In a cattle drinking bowl, a valve cartridge with an M18 × 1 thread is screwed into a brass tee and must stay at whatever angle points its outlet down. The tee's face rests against the inside of a plastic wall 5.2 mm thick, with a hole of 21.3 mm through it. The cartridge passes through that hole, and its thread ends 9.5 mm ahead of the tee's face; the outlet starts at 9.8 mm and must stay free.

This part locks the cartridge and holds the tee to the wall. It is tightened from the front with a box spanner and must stay tight for years although the plastic creeps. It gets wet, and 30,000 are needed a year.

A plain nut would clamp the plastic, and the joint would slacken as the wall creeps. So this nut has a sleeve, 21 mm across and 5.2 mm long, that passes through the hole and jams on the tee, brass on brass. Its hexagon just meets the front of the wall and keeps the tee in place without squeezing the plastic hard.

The hexagon is 24 mm across flats, wide enough to cover the hole, and 4 mm thick. That makes the nut 9.2 mm long, 0.6 mm short of the outlet. The M18 × 1 thread runs right through.

It is turned from brass hexagon bar, so the flats need no milling. Thread and sleeve end are cut in one chucking, which keeps the jamming face square to the thread.

CAD program (OpenSCAD, mm):

```openscad
// Lock nut.

$fn = 96;

PORT_WALL = 5.2;
PORT_THREAD = 18;
LOCK_D = 21;
LOCK_AF = 24;
LOCK_T = 4;
LOCK_EDGE = 0.5;

eps = 0.01;

// The sleeve runs eps into the hexagon.
LOCK_SLEEVE = [
    [LOCK_D - LOCK_EDGE, 0],
    [LOCK_D, LOCK_EDGE / 2],
    [LOCK_D, PORT_WALL + eps]
];

// A half section (diameter, z), revolved about z.
module turned(points) {
    rotate_extrude()
        polygon([for (p = points) [p[0] / 2, p[1]]]);
}

// Hexagon bar with chamfered corners and a flat toward -y.
module hexagon(af, z0, z1, edge) {
    corner = af / cos(30);
    intersection() {
        translate([0, 0, z0 - eps])
            cylinder(d = corner, h = z1 - z0 + 2 * eps, $fn = 6);
        turned([
            [0, z0],
            [corner - 2 * edge, z0],
            [corner + 0.2, z0 + edge + 0.1],
            [corner + 0.2, z1 - edge - 0.1],
            [corner - 2 * edge, z1],
            [0, z1]
        ]);
    }
}

module nut() {
    difference() {
        union() {
            hexagon(LOCK_AF, PORT_WALL, PORT_WALL + LOCK_T, LOCK_EDGE);
            turned(concat([[0, 0]], LOCK_SLEEVE, [[0, PORT_WALL + eps]]));
        }
        translate([0, 0, -eps])
            cylinder(d = PORT_THREAD, h = PORT_WALL + LOCK_T + 2 * eps);
    }
}

nut();
```
